- Outer arm of a palletizing robot, level, hung under its elbow.
- Datum: elbow axis, x toward the wrist.
- Elbow: a 140 mm sleeve passes upright through the arm at x = 0 and is welded in.
- Wrist at x = 895: a 126 mm ring is welded into the underside; a 60 mm square motor stands out through the top.
- Top: M36 conduit gland at 213; 25 mm cable holes at 545 and 735; M8 switch on an 87 mm radius, 35° to the right; M4 screws of a distributor box at 645, 50 mm to either side, and of a lead clip at 552, 45 mm to the left.
- Underside: M6 earth screw at 204, 8 mm to the right, put in through the gland's hole.
- Height available: 115 mm.
- Load: 70 kg at the wrist, moved at up to 8 m/s². The arm's own sag is to stay under 0.5 mm.
- Washed-down dust may get in at the top holes.
- 120 a year.

The sleeve sets the width. Its opening is 140.4 mm, and a 150 mm tube with 4 mm walls is 142 mm wide inside, so both side walls run past it uncut. Beside the sleeve they carry on the bending together with it, since top and bottom are cut away there.

The section is 150 x 100 x 4 mm in S235, with an I of 3.2 million mm⁴. The wrist load bends it by 687 N x 895³ / 3EI = 0.25 mm.

The tube runs from -78 to 962 mm, which leaves 8 mm of wall behind the sleeve's opening and 4 mm ahead of the ring's. It is sawn from hollow section; the large openings are milled and the rest drilled in a jig.

The wrist's top hole is 96 mm, wider than the motor's 85 mm diagonal. Three 6.6 mm drains in the underside lie below the gland and the two cable holes.

CAD program (CadQuery, mm):

```python
"""Fore tube; x from the elbow's axis, z = 0 at the top of the upper arm, 142 above this tube."""

import math
import cadquery as cq


def polar(radius, angle):
    return (radius * math.cos(math.radians(angle)), radius * math.sin(math.radians(angle)))


FOREARM = 895
CLEAR = {3: 3.4, 4: 4.5, 5: 5.5, 6: 6.6, 8: 9, 10: 11, 12: 13.5, 16: 17.5}
WELD_GAP = 0.4
GROMMET_HOLE = 25
GLAND_M = 36
FORE_GLAND_X = 213
FORE_BONDS = [(FORE_GLAND_X - 9, 8)]
ELBOW_CAM_R = 87
ELBOW_SWITCH_AT = -35
ELBOW_SWITCH_D = 8
FORE = (150, 100)
FORE_T = 4
FORE_Z = -142
FORE_END = 962
FORE_LOW = FORE_Z - FORE[1]
FORE_START, FORE_DRUM_D = -78, 140  # the drum is the elbow's sleeve, through top and bottom
WRIST_RING = 126
WRIST_HOLE = 96
AIR_HOLE_X, BOX_HOLE_X = 545, 735
FORE_DRAINS = [(x, 0) for x in (FORE_GLAND_X, AIR_HOLE_X, BOX_HOLE_X)]  # under the openings in the top
DISTRIBUTOR_X = 637
DISTRIBUTOR_SCREWS = [(8, -50), (8, 50)]
LEAD_CLIP = dict(d=8, width=12, t=1, reach=11, m=4)
FORE_CLIP = (552, 34)


def level(z):
    """A face that looks up."""
    return cq.Workplane("XY", origin=(0, 0, z))


def under(z):
    """A face that looks down; its y runs backward."""
    return cq.Workplane(cq.Plane(origin=(0, 0, z), xDir=(1, 0, 0), normal=(0, 0, -1)))


def moved(points, x=0, y=0):
    return [(a + x, b + y) for a, b in points]


def holes(face, points, d, depth):
    return face.pushPoints(points).circle(d / 2).extrude(-depth)


def box_section(origin, width, height, thick, length):
    """Cold-formed hollow section, EN 10219."""
    plane = cq.Workplane("YZ", origin=origin)
    outer = plane.rect(width, height).extrude(length).edges("|X").fillet(2 * thick)
    inner = plane.rect(width - 2 * thick, height - 2 * thick).extrude(length).edges("|X").fillet(thick)
    return outer.cut(inner)


FORE_THREADS = moved(DISTRIBUTOR_SCREWS, DISTRIBUTOR_X) + moved([FORE_CLIP], 0, LEAD_CLIP["reach"])
ELBOW_SWITCH = polar(ELBOW_CAM_R, ELBOW_SWITCH_AT)

top = level(FORE_Z)
bottom = under(FORE_LOW)
tube = (
    box_section((FORE_START, 0, FORE_Z - FORE[1] / 2), *FORE, FORE_T, FORE_END - FORE_START)
    .cut(holes(top, [(0, 0)], FORE_DRUM_D + WELD_GAP, FORE[1]))
    .cut(holes(top, [ELBOW_SWITCH], ELBOW_SWITCH_D, FORE_T))
    .cut(holes(top, [(FORE_GLAND_X, 0)], GLAND_M, FORE_T))
    .cut(holes(top, [(AIR_HOLE_X, 0), (BOX_HOLE_X, 0)], GROMMET_HOLE, FORE_T))
    .cut(holes(top, FORE_THREADS, 4, FORE_T))
    .cut(holes(bottom, FORE_BONDS, 6, FORE_T))
    .cut(holes(top, [(FOREARM, 0)], WRIST_HOLE, FORE_T))
    .cut(holes(bottom, FORE_DRAINS, CLEAR[6], FORE_T))
    .cut(holes(bottom, [(FOREARM, 0)], WRIST_RING + WELD_GAP, FORE_T))
)

result = tube
```
